The owner of this toy quadcopter changes the cell after every flight, by hand. Design the door of the battery bay. Datum: body centre on the shells' seam, x forward, y left, z up, mm.

The mouth faces rearward at x −29, leaning back to −29.4 at its top. It spans z −23.6 to −12.3, and y ±14.1 at its foot to ±14.5 at its top. The door turns on an upright post at (−31.7, 17.7), from z −12.4 down to −24.5, 3.6 across at the top and drafted 0.6° a side; a 5 mm screw head below keeps it on. It opens 180° to a lug at x −32.8, y 28 to 32, above z −14.5.

On the right, the bay's flank is at y −15. A fixed catch there stands out to y −16.55, with its square face toward the front at x −15.

The cell weighs 14.6 g and must stay in when the toy falls. A finger should open the door with a few newtons. 100,000 a year.

A door with its own spring latch is one piece instead of three, so I mould it in ABS. The plate is 1.25 mm thick at its foot, drafted to 1.0 mm at its top, and covers the mouth but for a 0.2 mm gap along its top. A 6.1 mm knuckle turns on the post with 0.1 mm to spare all round.

The latch arm runs forward along the right flank to the catch. Its barb overlaps the catch by 1.2 mm with square faces, so a cell thrown against the door can't cam it open. Toward the tip the barb slopes off over 3 mm, so the door clicks shut when it is pushed. I estimate about 4 N to lift the tip.

From root to barb the arm is 14.65 mm long. It tapers from 2.3 to 1.3 mm to spread the bending. The radius at its root leaves 13.65 mm free to bend. Even as a uniform arm of that length it would see 1.5 × 2.3 × 1.2 / 13.65² = 2.2% strain, and the taper lowers that. This is still high for ABS used after every flight, so the latch needs a life test. The inner corner between arm and plate has a 1 mm radius, because lifting stretches the arm most just there, and a sharp corner would crack early. The radius clears the bay's flank by about 0.5 mm.

A ledge along the plate's lower edge stiffens the latch's root, so the arm bends and not the door.

The model, in build123d:

```python
"""Battery door."""

import math
from build123d import *

DRAFT = 0.6
PLAY = 0.1
BOX_Z = -24.5
MOUTH_TOP = -12.3
HINGE = (-31.7, 17.7)
HINGE_D = 3.6
DOOR_X, DOOR_T, DOOR_Z, DOOR_TOP = -29.5, 1.25, BOX_Z + PLAY, MOUTH_TOP - 2 * PLAY
DOOR_LEDGE = 4
LATCH_Y = -16.7
LATCH_T = 2.3
LATCH_TIP_T = 1.3
LATCH_H = 5
CATCH_X = -15
BARB_H = 1.35
BARB_GAP = 0.15
BARB_RAMP = 3
LATCH_FILLET = 1


def lean(height, draft=DRAFT):
    return abs(height) * math.tan(math.radians(draft))


def post(d, z0, z1, draft=DRAFT):
    """A round boss or core pin, d across at z0, narrowing toward z1 (widening, if the draft is negative)."""
    plane = Plane((0, 0, z0), x_dir=(1, 0, 0), z_dir=(0, 0, z1 - z0))
    if not draft:
        return Solid.make_cylinder(d / 2, abs(z1 - z0), plane)
    return Solid.make_cone(d / 2, d / 2 - lean(z1 - z0, draft), abs(z1 - z0), plane)


def slab(x0, x1, y0, y1, z0, z1, draft=DRAFT):
    """A rib or pocket with these sides at z0, narrowing toward z1 (widening, if the draft is negative)."""
    (x0, x1), (y0, y1), e = sorted((x0, x1)), sorted((y0, y1)), lean(z1 - z0, draft)
    near = [(x0, y0, z0), (x1, y0, z0), (x1, y1, z0), (x0, y1, z0)]
    far = [(x0 + e, y0 + e, z1), (x1 - e, y0 + e, z1), (x1 - e, y1 - e, z1), (x0 + e, y1 - e, z1)]
    sides = [[near[k - 1], near[k], far[k], far[k - 1]] for k in range(4)]
    return sewn([Face(Wire.make_polygon(corners)) for corners in (near, far, *sides)])


def sewn(faces):
    return Solid(Shell(faces)).fix()


LATCH_TIP = CATCH_X + BARB_GAP + 0.6 + BARB_RAMP

hx, hy = HINGE
barb, heel = CATCH_X + BARB_GAP, DOOR_X - DOOR_LEDGE
with BuildPart() as door:
    add(slab(DOOR_X - DOOR_T, DOOR_X, LATCH_Y - LATCH_T, hy - HINGE_D / 2, DOOR_Z, DOOR_TOP))
    with Locations(HINGE):
        add(post(HINGE_D + 2 * DOOR_T, DOOR_Z, DOOR_TOP))
    with BuildSketch(Plane.XY.offset(DOOR_Z)):  # latch
        Polygon((DOOR_X - 2.6, LATCH_Y), (DOOR_X - 2.6, LATCH_Y - LATCH_T), (DOOR_X, LATCH_Y - LATCH_T), (barb, LATCH_Y - LATCH_TIP_T), (LATCH_TIP, LATCH_Y - LATCH_TIP_T),
                (LATCH_TIP, LATCH_Y), (barb + 0.6, LATCH_Y + BARB_H), (barb, LATCH_Y + BARB_H), (barb, LATCH_Y), align=None)
    extrude(amount=LATCH_H, taper=DRAFT)
    with BuildSketch(Plane.XY.offset(DOOR_Z)):  # a ledge stiffens the latch's root
        Polygon((DOOR_X - PLAY, LATCH_Y - 1), (DOOR_X - PLAY, hy - 1), (hx - 2, hy - 1), (heel, LATCH_Y + 2), (DOOR_X - 2.5, LATCH_Y - 1), align=None)
    extrude(amount=DOOR_T)
    with Locations(HINGE):
        add(post(HINGE_D + 2 * PLAY, DOOR_TOP, DOOR_Z), mode=Mode.SUBTRACT)
    # the latch's inner corner, which lifting stretches most
    fillet(door.edges().sort_by_distance((DOOR_X, LATCH_Y, DOOR_Z + LATCH_H / 2))[0], LATCH_FILLET)

result = door.part
```
